The battery box of a toy car has a flat plastic underside and must be fixed to a steel deck without screws.

- Datum: the deck's top. Between its bent edges the deck is flat over 19.3 mm.
- Steel stops, 1.8 mm high, stand on the deck ahead of and behind the joint, 31.5 mm apart. They are there to carry the box when a child presses on it with 30 N.
- In normal use the box should rest on the joint, not on the stops, and sink onto them by no more than 0.3 mm.
- The deck has a few 2.4 mm holes in this area.
- The box weighs about 60 g with its cells. Pupils push its switch sideways and slide its lid.
- Pupils fit it by hand, with no curing time.
- 50,000 a year.

Double-sided polyethylene foam sticks at once and bridges the deck's holes and any unevenness in the box. It is nominally 2 mm thick, so it stands 0.2 mm above the stops: the adhesive touches the box, and a pressing hand soon meets steel. This depends on the thickness, which in foam tape commonly varies by 10% or more. At 1.8 mm the tape is only level with the stops and may not stick to the box; at 2.2 mm the box could sink by 0.4 mm, which is too much. Each roll must therefore be measured before it is cut, and only foam of 1.9 to 2.1 mm used, which stands 0.1 to 0.3 mm above the stops.

The piece is 30 × 19 mm, nearly all the flat area between stops and bends. Over 570 mm², 30 N is 0.05 MPa, which squeezes such foam by roughly a tenth, the 0.2 mm available at 2 mm. At 2.1 mm this would leave the box about 0.1 mm above the stops, with the foam carrying the hand instead of the steel. The foam must therefore be a soft grade that gives by at least 15% at 0.05 MPa, which at 2.1 mm is just over the 0.3 mm needed. The large area also helps against the sideways push on the switch.

It is cut from sheet with a steel-rule die. The corners are rounded to 1 mm, so they do not lift when the backing is peeled.

The model, in CadQuery:

```python
"""Foam tape."""

import cadquery as cq

TAPE_L, TAPE_W, TAPE_T, TAPE_CORNER_R = 30, 19, 2, 1  # between the deck's front and rear seats

tape = (
    cq.Workplane("XY")
    .rect(TAPE_W, TAPE_L)
    .extrude(TAPE_T)
    .edges("|Z")
    .fillet(TAPE_CORNER_R)
)

result = tape
```
